A drone's battery is changed in under a minute, in gloves and without tools. This part carries it, closes the body behind it and latches. Datum: middle of the hull's underside, y to the rear, z up, mm.
- Pack: 136 × 232 × 42, 2.9 kg, taped in, its front at y −90 once home; connector 28 × 14 at the middle of its front, z 26.
- Tunnel: x ±71, z 3.3 to 47.8, end wall at y −94. Low pads narrow it to x ±70.7 from y −74 to the end wall. Between z 16.5 and 33.5 its sides are open for the latches: to x ±77 from y 100 to the rear wall, and to x ±79.4 from y 129.5.
- Rear wall: y 144.5 to 146, also open to x ±76.8 between z 16.5 and 33.5, for latching behind it.
- Rear end to cover: 180 × 72. A 3 mm sponge arch on it, middle line x ±84.5 and z 55.5, must be squeezed to about 1.8.
- A switch at y 136.8, z 25 closes when pushed outward past x 78; only a latched drawer may do so.
- Not fully home, it must still not fall out.
- 100 a year.

Tray, door, handle and spring catches are made as one piece of laser-sintered PA12, which bends well enough for the catches and needs no tool.

The tray is 141 mm wide, with 0.5 mm of play a side. A tapered nose finds the tunnel, and small pads take up most of the play at the end of travel. Floor and sides are 1.5 to 2.2 mm thick and windowed; the sides thin to 1.1 mm at the nose's corners and to 1.3 mm behind the catches.

Each catch is 3 mm thick with a 2.2 mm barb. A second barb, 6 mm further in, holds a drawer that isn't home. It sits 31 mm from the root, so bending it clear strains the root by about 1% (3 × 3 × 2.2 / (2 × 31²)). This same barb presses the switch, at x 78.7, once the catch has sprung out.

The handle stands 34 mm out from the door and leaves 88 × 30 mm for gloved fingers. A large finger in a work glove is about 25 mm thick; a handle that stood out 24 mm would leave it only 20. A hollow box and two gussets carry its pull, and the seal's push, from the door into the tray.

The catches have 0.4 mm of play behind the wall, and the seal takes it up by pushing the drawer back. The door's rib therefore comes within 1.4 mm of the hull when the drawer is pushed right in, and rests at 1.4 + 0.4 = 1.8 mm once it is latched. A rib drawn at 1.8 would leave the sponge at 2.2.

CAD program (CadQuery, mm):

```python
"""Battery tray."""

import cadquery as cq

LOW = (True, True, False)
SIDES = (1, -1)
BODY_H = 72
NOSE_W = 180
END_Y = 146
WALL = 1.5
TUNNEL_X = 71
TUNNEL_PLAY = 0.5
TUNNEL_PAD = 0.3
DRAIN_D = 3
PANEL_T, PANEL_Z = 9, BODY_H / 2
PANEL_FACE = [(88, 21), (55, 27)]  # a quarter of its raised face
BATTERY, BATTERY_Y, BATTERY_NOSE = (136, 232, 42), -90, 3
TRAY_Z = 3.5
TRAY_WALL = 1.5
TRAY_H = 30
TRAY_NOSE = (2.5, 8)
CATCH_X, CATCH_T, CATCH_H, CATCH_Z, CATCH_ROOT, CATCH_BARB, CATCH_PLAY = 73.5, 3, 16, 25, 107, 2.2, 0.4
CATCH_SAFETY, CATCH_TAB, CATCH_HOOK = 6, 15, 3  # a second barb holds the drawer from 6 short of home
CATCH_RELIEF, CATCH_OPENING = (1, 20), (68.5, 80.5)  # the tray's side falls back behind a catch, and the door is open round its tab
DOOR_GUSSET, POWDER_WINDOW = 22, (72, 26, 8)  # a box and two gussets tie the door to the tray; the box is emptied through the end wall
HANDLE, HANDLE_T = (96, 34, 10), 4  # it leaves 30 behind its bar for a gloved finger
DOOR_SEAL = (84.5, 19.5)
DOOR_SEAL_LOW = -24
DOOR_RIB_W = 2
DOOR_GAP = 1.4  # the seal pushes the drawer back by the catches' play, which makes it 1.8
INLET_Z = 26
INLET = (28, 14)
REAR = cq.Plane(origin=(0, END_Y, PANEL_Z), xDir=(-1, 0, 0), normal=(0, 1, 0))


def door_seal_band(width, z, height):
    """An arch over the drawer's mouth, in the frame of the door."""
    x, top = DOOR_SEAL
    outer, inner = [
        cq.Workplane(origin=(0, DOOR_SEAL_LOW, z)).box(
            2 * x + s * width, top - DOOR_SEAL_LOW + s * width / 2, height, centered=(True, False, False)
        )
        for s in SIDES
    ]
    return outer.cut(inner)


def end_cap():
    """The door's faceted shell, in the frame of the door: z out of the body's rear, y up."""
    cap = (
        cq.Workplane("YZ")
        .polyline([(-BODY_H / 2, 1), (BODY_H / 2, 1), (PANEL_FACE[1][1], PANEL_T), (-PANEL_FACE[1][1], PANEL_T)])
        .close()
        .extrude(NOSE_W / 2, both=True)
    )
    for sx in SIDES:
        for sy in SIDES:
            a, b, c = [
                cq.Vector(sx * x, sy * y, z)
                for x, y, z in ((*PANEL_FACE[0], PANEL_T), (*PANEL_FACE[1], PANEL_T), (NOSE_W / 2, BODY_H / 2, 1))
            ]
            facet = cq.Plane(origin=a, xDir=b - a, normal=(c - a).cross(b - a) * (sx * sy))
            cap = cap.cut(cq.Workplane(facet).rect(2 * NOSE_W, 2 * NOSE_W).extrude(NOSE_W))
    cap = cap.union(cq.Workplane().box(NOSE_W, BODY_H, 1, centered=LOW))
    hollow = (
        cq.Workplane()
        .rect(NOSE_W - 2 * WALL, BODY_H - 4 * WALL)
        .workplane(offset=PANEL_T - WALL)
        .rect(NOSE_W - 2 * WALL, 2 * (PANEL_FACE[0][1] - 1))
        .loft()
    )
    return cap.cut(hollow)


def cap_drains():
    """Notches in an end cap's lower rim."""
    return (
        cq.Workplane()
        .pushPoints([(s * 78, -BODY_H / 2) for s in SIDES])
        .rect(2 * DRAIN_D, 6 * WALL)
        .extrude(0.8)
    )


def mirrored(*right):
    return [*right, *[(-a, b) for a, b in reversed(right)]]


x, side, front = BATTERY[0] / 2 + 0.3, TUNNEL_X - TUNNEL_PLAY, BATTERY_Y - 0.2
floor, out, nose, face = TRAY_Z + TRAY_WALL, CATCH_X + CATCH_T, front - TRAY_WALL, END_Y + PANEL_T

tray = (
    cq.Workplane(origin=(0, 0, TRAY_Z))
    .polyline(mirrored((side - TRAY_NOSE[0], nose), (side, nose + TRAY_NOSE[1]), (side, END_Y)))
    .close()
    .extrude(TRAY_H)
    .faces("<Y")
    .edges("<Z")
    .chamfer(1.2)
)
tray = tray.cut(
    cq.Workplane(origin=(0, 0, floor))
    .polyline(mirrored((x - BATTERY_NOSE, front), (x, front + BATTERY_NOSE), (x, END_Y - WALL)))
    .close()
    .extrude(TRAY_H)
)

# its end wall fills the mouth
tray = tray.union(cq.Workplane(origin=(0, END_Y - WALL / 2, floor)).box(2 * side, WALL, BATTERY[2], centered=LOW))

tray = tray.cut(
    cq.Workplane(origin=(0, 26, TRAY_Z))
    .pushPoints([(0, -76), (0, 0), (0, 76)])
    .rect(90, 68)
    .extrude(TRAY_WALL)
    .edges("|Z")
    .fillet(10)
)
tray = tray.cut(
    cq.Workplane("YZ")
    .pushPoints([(y, TRAY_Z + TRAY_H / 2 + 1) for y in (-42, 12, 66)])
    .slot2D(46, 18)
    .extrude(TUNNEL_X, both=True)
)
tray = tray.cut(cq.Workplane(origin=(0, front, INLET_Z)).box(INLET[0] + 4, 4 * TRAY_WALL, INLET[1] + 4))
tray = tray.union(
    cq.Workplane(origin=(0, 0, floor))
    .polyline([(side, END_Y - 20), (side + TUNNEL_PAD, END_Y - 12), (side + TUNNEL_PAD, END_Y), (side, END_Y)])
    .close()
    .extrude(TRAY_H / 3)
    .mirror("YZ", union=True)
)

# the box that carries the seal's push and the handle's pull from door to tray
top, (inner, outer) = floor + BATTERY[2], CATCH_OPENING
tray = tray.union(
    cq.Workplane("YZ")
    .polyline([(END_Y, TRAY_Z), (END_Y + 1, TRAY_Z), (face - 1, TRAY_Z + PANEL_T - 2), (face - 1, top), (END_Y, top)])
    .close()
    .extrude(inner, both=True)
)
tray = tray.cut(
    cq.Workplane(origin=(0, END_Y, floor)).box(
        2 * (inner - TRAY_WALL), PANEL_T, BATTERY[2] - TRAY_WALL, centered=(True, False, False)
    )
)
tray = tray.cut(
    cq.Workplane("XZ", origin=(0, END_Y, CATCH_Z))
    .rect(POWDER_WINDOW[0], POWDER_WINDOW[1])
    .extrude(WALL)
    .edges("|Y")
    .fillet(POWDER_WINDOW[2])
)
for gusset_x in (x, -side):
    tray = tray.union(
        cq.Workplane("YZ", origin=(gusset_x, 0, 0))
        .polyline([(END_Y - DOOR_GUSSET, TRAY_Z + TRAY_H), (END_Y - WALL, TRAY_Z + TRAY_H), (END_Y - WALL, top)])
        .close()
        .extrude(side - x)
    )

door = end_cap().cut(cap_drains()).union(door_seal_band(DOOR_RIB_W, DOOR_GAP, PANEL_T - WALL - DOOR_GAP + 0.2))
tray = tray.union(cq.Workplane(obj=door.val().moved(cq.Location(REAR))))

# the handle, whose legs run through the door to the tray
legs = cq.Workplane(origin=(0, END_Y - 1, CATCH_Z - HANDLE[2] / 2))
reach = face + HANDLE[1] - (END_Y - 1)
handle = (
    legs.box(HANDLE[0], reach, HANDLE[2], centered=(True, False, False))
    .edges("|Z and >Y")
    .fillet(8)
)
grip = (
    legs.box(HANDLE[0] - 2 * HANDLE_T, reach - HANDLE_T, HANDLE[2], centered=(True, False, False))
    .edges("|Z and >Y")
    .fillet(8 - HANDLE_T)
)
tray = tray.union(handle.cut(grip))

# room for the catches to bend
tray = tray.cut(
    cq.Workplane(origin=(0, 0, CATCH_Z))
    .polyline([
        (side, END_Y - CATCH_RELIEF[1]), (outer, END_Y), (outer, face),
        (inner, face), (inner, END_Y), (side - CATCH_RELIEF[0], END_Y - CATCH_RELIEF[1]),
    ] if False else [
        (side, END_Y - CATCH_RELIEF[1]), (outer, END_Y), (outer, face),
        (inner, face), (inner, END_Y), (side - CATCH_RELIEF[0], END_Y),
    ])
    .close()
    .extrude(CATCH_H / 2 + 1, both=True)
    .mirror("YZ", union=True)
)

# catches, squeezed by their hooked tabs; the tray's side and the door are their stops
home, end = END_Y - WALL - CATCH_PLAY, face + CATCH_TAB
barbs = [
    point
    for y, land in ((home - CATCH_SAFETY, 2.8), (home, 0.5))
    for point in ((out, y - land - 3.3), (out + CATCH_BARB, y - land), (out + CATCH_BARB, y), (out, y))
]
tray = tray.union(
    cq.Workplane(origin=(0, 0, CATCH_Z - CATCH_H / 2))
    .polyline([
        (TUNNEL_X - 1, CATCH_ROOT - 6), (out, CATCH_ROOT - 3), *barbs,
        (out, end - 4), (out + CATCH_HOOK, end - 3), (out + CATCH_HOOK, end),
        (CATCH_X, end), (CATCH_X, CATCH_ROOT), (TUNNEL_X - 1, CATCH_ROOT),
    ])
    .close()
    .extrude(CATCH_H)
    .mirror("YZ", union=True)
)

result = tray
```
